Each of the two handles of folding pliers also houses five folding tools. Datum: jaw pivot, x toward the free end, y toward the open side.
- Jaw tang: 8.7 mm wide over its 9 mm pads, 4.94 mm barrel. Round them runs a cam, 6.2 mm wide, of 6.27 mm radius with 5.5 mm seats, to be sprung against. Open, its shoulder at x = 2.5, y = -5.5 to -6.8 stops the handle.
- Tools: 13 mm stack on a 3.97 mm barrel at (87.5, 0.9). The knife's nail nick spans x = 36 to 59 at y = 6.
- Lock rocker: 2.45 mm pin at (75.5, -4.3). It needs a push away from the tools, about 17 N, at x = 66.5. Its tooth, 2.6 mm wide 4.55 mm below the tool axle and widening 4° a side, must bear on the handle under load, up to 1,530 N. Its thumb pad lies across the handle's back from x = 58.2 to 67.8, and the handle must stop it when it is pressed in 6.5° from locked.
- 300 N squeeze at x = 65.
- Inch rule, 2 inches or more in eighths.
- At most 18 mm wide; rain and sweat; 400,000 a year.

A channel of 1.2 mm stainless 420 sheet, blanked, formed and hardened, holds the 13 mm stack in 15.4 mm. The bends are 1.8 mm inside, 1.5 times the sheet. At the jaw end the walls step in 2.15 mm each to meet the tang.

Both springs are slit from the web, so there are none to buy or fit. A tongue 29.5 mm long, tapering from 5 to 2.6 mm, pushes the rocker. It is drawn as the rocker holds it while a tool swings, 6.1° inward, but must be formed at 0.9°. With the tools shut it then stays bent 1.5 mm, and at about 12 N/mm pushes with 18 N. A tail at the jaw end rides on the cam, bent 0.55 mm on its rim. Its end butts on the shoulder and takes the squeeze: 300 x 65 / 6.1 = 3,200 N.

One wall drops to y = 2.2 between x = 38 and 56, so a nail reaches the knife. Slots in both walls take the tooth's ends with 0.05 mm of play a side; their roots are R0.5. The web's corners run out gradually into the walls beyond x = 56.5. Rims are rounded to R1 for the palm, and 23 ticks make 2¾ inches.

The part in FreeCAD (millimetres):

```python
"""Handle."""

import FreeCAD as App
import Part
from FreeCAD import Vector
from math import copysign, cos, radians, sin, tan

PAD_T = 8.7
JAW_PIVOT = (15, 8)
JAW_BORE = 5
LOCK_R = 4.55
TOOTH_W = 2.6
TOOTH_TAPER = 4
ROOT_R = 0.5  # in the corners of notches and wing slots, below the tooth's reach
WING_PLAY = 0.05  # under load the tooth's wings close this gap and bear on the walls


def flank(r):
    """Half the width of tooth and notch, at r from the axle."""
    return TOOTH_W / 2 + (r - LOCK_R) * tan(radians(TOOTH_TAPER))


def mirrored(half):
    """An outline from its half above the x axis."""
    return half + [(x, -y, *r) for x, y, *r in half[::-1]]


SHEET = 1.2
BEND_R = 1.8
WIDTH = 15.4
BACK = -6.4
RIM = 7.5
RIM_R = 1
WEB_END, WEB_HOLE_X, WEB_HOLE_D = 56.5, 25, 4
CORNER_END, CORNER_LEFT, CORNER_END_R = 63, 21, 2.5  # the corners run out under the thumb pad and stop it
WEB_START, CORNER_START, RELIEF_R = 2.5, 15, 2
STEP_START, STEP_FOOT, STEP_TOP, STEP_ANGLE, STEP = 5.2, -5.1, 7.9, 20, (WIDTH - PAD_T) / 2 - SHEET
STEP_END = STEP_START + STEP / tan(radians(STEP_ANGLE))
WALL_FOOT, WEB_FLAT = BACK + SHEET + BEND_R, WIDTH / 2 - SHEET - BEND_R
AXLE, BORE, DIMPLE_D, DIMPLE = (87.5, 0.9), 4, 8.6, 0.25  # the dimple is sunk, not embossed
PIN, PIN_HOLE, PIN_HEAD = (75.5, -4.3), 2.5, 3
TONGUE_ROOT, TONGUE_L, TONGUE_W, SLIT = 38.5, 29.5, 5, 1.5  # the slits are a punch wide
TONGUE_NECK, NECK_W = 50, 2.6  # it narrows to pass the large driver
TONGUE_ANGLE = 6.1  # as the rocker holds it while a tool swings; it is formed at 0.9
TONGUE = [(TONGUE_ROOT - 1, TONGUE_W / 2), (TONGUE_ROOT + 1, TONGUE_W / 2), (TONGUE_NECK, NECK_W / 2), (TONGUE_ROOT + TONGUE_L + 1, NECK_W / 2)]
TICKS, TICK_PITCH, TICK_DEPTH, TICK_ARC = 23, 25.4 / 8, 0.2, 45
TICK_START = 7 * TICK_PITCH - JAW_PIVOT[1]  # the ruler runs on from one handle to the other when they stand in line
TICK_AT = [(TICK_START + i * TICK_PITCH, -1.7 if i % 4 == 1 else -2.6) for i in range(TICKS)]
WEB_TAIL = [(WEB_START - 1, PAD_T / 2 - 0.2), (STEP_START, PAD_T / 2 - 0.2), (CORNER_START, WEB_FLAT)]
TAIL_ROOT, TAIL_ANGLE = CORNER_START - 0.5, 2.6  # the tail is made flat, and the cam's rim holds it out this far
WALL_NOSE = [(CORNER_START - 1.2, WALL_FOOT, 4), (CORNER_START - 4.5, STEP_FOOT, 2),  # parted from the web
             (-5.8, STEP_FOOT, 4.5), (-7.7, STEP_TOP, 3.3), (16.5, STEP_TOP)]
WING_SLOT = [(AXLE[0] + side * (flank(r) + WING_PLAY), AXLE[1] - r) for side, r in ((1, 6.6), (1, 4), (-1, 4), (-1, 6.7))]
WING_ROOTS = [(*corner, ROOT_R) for corner in WING_SLOT[1:3]]
FULL_RIM = [(18, RIM), (93.4, RIM, 6.6), (93.4, -3.5, 5), WING_SLOT[0]]
CUT_RIM = [FULL_RIM[0], (32.5, RIM, 4), (38, 2.2, 4), (56, 2.2, 4), (61.5, RIM, 4), *FULL_RIM[1:]]
WALL_BACK = [*WING_ROOTS, (*WING_SLOT[3], 0.6), (76, -6.8, 20), (68.5, -6.4, 0.6), (68.3, -4.9, 0.6),
             (CORNER_END + 1, WALL_FOOT, 5)]

XY = App.Rotation()
XZ = App.Rotation(Vector(1, 0, 0), 90)  # faces -y
YZ = App.Rotation(Vector(1, 1, 1), 120)  # faces +x


def contour(corners, plane=XY, origin=(0, 0, 0)):
    """A closed outline; a corner's third number, if any, is its radius."""
    stops = []
    befores, afters = corners[-1:] + corners[:-1], corners[1:] + corners[:1]
    for before, corner, after in zip(befores, corners, afters):
        point, r = Vector(*corner[:2]), corner[2] if len(corner) > 2 else 0
        if not r:
            stops.append([point])
            continue
        u = (Vector(*before[:2]) - point).normalize()
        v = (Vector(*after[:2]) - point).normalize()
        half = u.getAngle(v) / 2
        start = point + u * (r / tan(half))
        middle = point + (u + v).normalize() * (r / sin(half) - r)
        end = point + v * (r / tan(half))
        stops.append([start, middle, end])
    edges = []
    for stop, following in zip(stops, stops[1:] + stops[:1]):
        if len(stop) == 3:
            edges.append(Part.Arc(*stop).toShape())
        edges.append(Part.LineSegment(stop[-1], following[0]).toShape())
    wire = Part.Wire(edges)
    wire.Placement = App.Placement(Vector(*origin), plane)
    return wire


def prism(corners, length, plane=XY, origin=(0, 0, 0)):
    """A contour, extruded along the normal of its plane."""
    return Part.Face(contour(corners, plane, origin)).extrude(plane.multVec(Vector(0, 0, length)))


def bent_strip(*points):
    """The section of the handle's sheet along a middle line, as corners of its outline."""
    points = [Vector(*point) for point in points]
    ways = [(b - a).normalize() for a, b in zip(points, points[1:])]
    left, right = [], []
    for point, before, after in zip(points, ways[:1] + ways, ways + ways[-1:]):
        turn, along = before.cross(after).z, before + after
        reach = SHEET / 2 / (1 + before.dot(after))
        for side, corners in (1, left), (-1, right):
            r = BEND_R + SHEET / 2 - side * copysign(SHEET / 2, turn) if abs(turn) > 1e-6 else 0
            corners.append((point.x - side * reach * along.y, point.y + side * reach * along.x, r))
    return left + right[::-1]


def tick(x, y):
    """A ruler tick: across the wall, and round the corner where there is a web."""
    notch = [(0, -TICK_DEPTH), (1.5 * TICK_DEPTH, TICK_DEPTH), (-1.5 * TICK_DEPTH, TICK_DEPTH)]
    end = WALL_FOOT if x < WEB_END else BACK - 1
    groove = prism(notch, y - end, XZ, (x, y, WIDTH / 2))
    if x < WEB_END:
        section = Part.Face(contour(notch, XZ, (x, end, WIDTH / 2)))
        groove = groove.fuse(section.revolve(Vector(x, end, WEB_FLAT), Vector(1, 0, 0), TICK_ARC))
    return groove.Solids[0]


def wall(rim):
    """One wall, stepped in to the jaw's tang."""
    z = (WIDTH - SHEET) / 2

    def on_rim(edge):
        at = edge.CenterOfMass
        return at.x > rim[0][0] and (at.y > 0 or at.x > WING_SLOT[0][0])

    strip = bent_strip((-10, z - STEP), (STEP_START, z - STEP), (STEP_END, z), (100, z))
    sheet = prism(strip, 2 * WIDTH, XZ, (0, WIDTH, 0))
    sheet = sheet.common(prism(WALL_NOSE + rim + WALL_BACK, WIDTH)).Solids[0]
    outside = max(sheet.Faces, key=lambda face: face.CenterOfMass.z)
    sheet = sheet.makeFillet(RIM_R, [edge for edge in outside.Edges if on_rim(edge)])  # rounded, not rolled in
    return sheet.cut(Part.makeCylinder(DIMPLE_D / 2, 2 * DIMPLE, Vector(*AXLE, WIDTH / 2 - DIMPLE)))


def relief(side):
    """The round end of the slit between step and web, square to the sheet all through the bend."""
    sections = []
    for r in (BEND_R / 2, 2 * BEND_R):
        z = r + 0.02
        curve = Part.BezierCurve()
        curve.setPoles([Vector(0, -r, z), Vector(RELIEF_R * 4 / 3, -r, z), Vector(RELIEF_R * 4 / 3, r, z), Vector(0, r, z)])
        back = Part.makePolygon([Vector(0, r, z), Vector(-1, 0, z), Vector(0, -r, z)])
        sections.append(Part.Wire([curve.toShape(), *back.Edges]))
    loft = Part.makeLoft(sections, True)
    loft.Placement = App.Placement(
        Vector(CORNER_START, WALL_FOOT, side * WEB_FLAT), App.Rotation(Vector(0, 0, 1), Vector(0, -1, side))
    )
    return loft


def corner_end(side):
    """What is cut from a corner as it runs out into the wall, square to the sheet."""
    slope, middle = tan(radians(CORNER_LEFT)), BEND_R + SHEET / 2
    foot, web = side * middle * slope, -side * middle / slope
    section = contour([(CORNER_END, foot), (WEB_END, 0, CORNER_END_R), (WEB_END, web), (CORNER_END, web)])
    sections = [
        section.transformGeometry(App.Matrix(1, 0, 0, 0, 0, r / middle, 0, 0, 0, 0, 1, r, 0, 0, 0, 1))
        for r in (BEND_R / 4, 2 * BEND_R)
    ]
    loft = Part.makeLoft(sections, True)
    loft.Placement = App.Placement(
        Vector(0, WALL_FOOT, side * WEB_FLAT), App.Rotation(Vector(0, 0, 1), Vector(0, -slope, side))
    )
    return loft


def leaf(root, length, angle, outline):
    """A spring that is slit from the web, and leaves it at an angle."""
    y, angle = BACK + SHEET / 2, radians(angle)
    tip = (root + length * cos(angle), y + length * sin(angle))
    strip = prism(bent_strip((root - copysign(1, length), y), (root, y), tip), WIDTH, XY, (0, 0, -WIDTH / 2))
    return strip.common(prism(mirrored(outline), WIDTH, XZ))


y, z = BACK + SHEET / 2, (WIDTH - SHEET) / 2
inside = (0, BACK + SHEET, 0)
middle_plane = Vector(0, 0, 0), Vector(0, 0, 1)
ticks = Part.makeCompound([tick(*at) for at in TICK_AT])
tongue = leaf(TONGUE_ROOT, TONGUE_L, TONGUE_ANGLE, TONGUE)  # presses the rocker
tail = leaf(TAIL_ROOT, WEB_START - TAIL_ROOT, TAIL_ANGLE, WEB_TAIL)  # rides on the cam, and carries the squeeze into the tang

# web and corners
handle = prism(bent_strip((0, z), (y, z), (y, -z), (0, -z)), CORNER_END - CORNER_START, YZ, (CORNER_START, 0, 0))
for side in 1, -1:
    handle = handle.cut(relief(side)).cut(corner_end(side))
handle = handle.cut(
    Part.makeBox(CORNER_END - WEB_END, WIDTH, 2 * WEB_FLAT + 0.2, Vector(WEB_END, WALL_FOOT - WIDTH, -WEB_FLAT - 0.1))
)
handle = handle.fuse(wall(CUT_RIM)).fuse(wall(FULL_RIM).mirror(*middle_plane)).removeSplitter()

slit_line = [(x, half + SLIT / 2) for x, half in TONGUE]
slits = prism(mirrored(slit_line), SHEET, XZ, inside)
for (x0, z0), (x1, z1) in zip(slit_line, slit_line[1:]):
    start, end = Vector(x0, inside[1], z0), Vector(x1, inside[1], z1)
    along = (end - start).normalize() * (SLIT / 2)
    across = Vector(-along.z, 0, along.x)
    outline = [
        Part.LineSegment(start - across, end - across),
        Part.Arc(end - across, end + along, end + across),
        Part.LineSegment(end + across, start + across),
        Part.Arc(start + across, start - along, start - across),
    ]
    slit = Part.Face(Part.Wire([curve.toShape() for curve in outline])).extrude(Vector(0, -SHEET, 0))
    slits = slits.fuse(slit).fuse(slit.mirror(*middle_plane))
web_hole = Part.makeCylinder(WEB_HOLE_D / 2, SHEET, Vector(WEB_HOLE_X, BACK, 0), Vector(0, 1, 0))
handle = handle.cut(web_hole).cut(slits.removeSplitter()).fuse(tongue).fuse(tail).removeSplitter()

for at, d in ((0, 0), JAW_BORE), (AXLE, BORE), (PIN, PIN_HOLE):
    handle = handle.cut(Part.makeCylinder(d / 2, 2 * WIDTH, Vector(*at, -WIDTH)))
for side in 1, -1:
    # countersunk at 90 degrees
    head = Part.makeCone(PIN_HEAD / 2, 0, PIN_HEAD / 2, Vector(*PIN, side * WIDTH / 2), Vector(0, 0, -side))
    handle = handle.cut(head)
handle = handle.cut(ticks).cut(ticks.mirror(*middle_plane))

result = handle
Part.show(result)
```
